This plate joins two neighbouring AA cells in a toy's battery bay, plus end to minus end.

Datum: the lower cell's axis, in the plate's plane; u points out of the bay, v along the row.

- Cell axes at (0, 0) and (−3.2, 14.6). The bay's floor is the line u = −7.34 − 0.22v; it is 1.6 mm thick along u.
- At each cell the floor has a slot 5 mm long and 1 mm wide, parallel to u. No wire is soldered to this plate.
- Two ribs, 9 mm high along u, flank each plus contact. They begin 3.3 mm either side of the cell's axis, and 3.2 at their feet.
- The door leaves 15.6 mm above the floor.
- A spring of 5.5 mm diameter is soldered at the minus end and presses with about 5 N.
- Current: 1.5 A at most. The plate must also fit the bay's opposite end.
- 300,000 a year.

Brass strip 0.5 mm thick conducts well, solders easily and folds without cracking. Nickel plating keeps the contact faces clean. At this volume it is stamped.

Each cell gets a leg 6 mm wide, which passes between the ribs with 0.2 to 0.3 mm a side and still carries the 5.5 mm spring. The ribs forbid a plain rectangle, so the legs join by a band from 9.4 to 12.4 mm above the floor, at least 0.3 mm over the ribs. The band's section is 3 × 0.5 = 1.5 mm²; over 14.6 mm that is about 0.6 mΩ, or 1 mV at 1.5 A.

A tang 4.8 mm wide on each leg passes its slot and is folded behind the floor. The folds hold the plate without screws. The outline follows the floor's slope while the tangs stay parallel to the slots. The flat plate works at either end of the bay, so one tool serves all three places.

The model, in OpenSCAD:

```openscad
// Bridge contact.

$fn = 96;

BASE_REAR_LEAN = -0.22;
CELL_PITCH = 14.6;
CELL_D = 14.3;
CONTACT_THICK = 0.5;
TANG = 5;
TANG_REACH = 1.68;
TANG_FOLD = 2.8;
CONTACT_WIDTH = 6;
GUARD_HIGH = 9;

cells = 2;

half = TANG / 2 - 0.1;

function unit(v) = v / norm(v);

// The points of one corner [u, v, r], rounded by r, on the way from one spot to the next.
function bend(before, corner, after) =
    let (
        tip = [corner[0], corner[1]],
        r = corner[2],
        come = unit(tip - [before[0], before[1]]),
        go = unit([after[0], after[1]] - tip),
        turn = atan2(come[0] * go[1] - come[1] * go[0], come * go),
        side = sign(turn),
        centre = tip - come * r * abs(tan(turn / 2)) + side * r * [-come[1], come[0]],
        start = atan2(come[1], come[0]) - 90 * side,
        steps = max(1, ceil($fn * abs(turn) / 360))
    )
    r == 0 ? [tip]
           : [for (i = [0 : steps]) centre + r * [cos(start + turn * i / steps), sin(start + turn * i / steps)]];

// The points of a polygon with rounded corners.
function outline(corners) =
    let (n = len(corners))
    [for (k = [0 : n - 1]) each bend(corners[(k + n - 1) % n], corners[k], corners[(k + 1) % n])];

// A corner of a battery contact, so far behind the bay's floor: x is u and y is v, from the lower cell's axis.
function contact_point(depth, z, r = 0) =
    [0.03 - CELL_D / 2 * norm([1, BASE_REAR_LEAN]) - depth + BASE_REAR_LEAN * z, z, r];

// A leg for each cell, with a tang that reaches through the bay's floor; the bridge between two legs passes over a guard rib.
function contact_outline(cells, reach) =
    let (
        wide = CONTACT_WIDTH / 2,
        over = -GUARD_HIGH - 0.4,
        leg = [[0, wide], [0, half], [reach, half], [reach, -half], [0, -half], [0, -wide]]
    )
    concat(
        [contact_point(-12.4, -wide, 2), contact_point(-12.4, CELL_PITCH * (cells - 1) + wide, 2)],
        [for (k = [cells - 1 : -1 : 0]) each concat(
            [for (p = leg) contact_point(p[0], CELL_PITCH * k + p[1])],
            k > 0 ? [contact_point(over, CELL_PITCH * k - wide, 0.3),
                     contact_point(over, CELL_PITCH * (k - 1) + wide, 0.3)]
                  : []
        )]
    );

// The folded end of a cell's tang.
module tang_fold(k) {
    near = TANG_REACH;
    far = TANG_REACH + CONTACT_THICK;
    low = CELL_PITCH * k - half;
    high = CELL_PITCH * k + half;
    linear_extrude(height = TANG_FOLD)
        polygon(outline([
            contact_point(near, low),
            contact_point(near, high),
            contact_point(far, high),
            contact_point(far, low)
        ]));
}

union() {
    linear_extrude(height = CONTACT_THICK)
        polygon(outline(contact_outline(cells, TANG_REACH + CONTACT_THICK)));
    for (k = [0 : cells - 1])
        tang_fold(k);
}
```
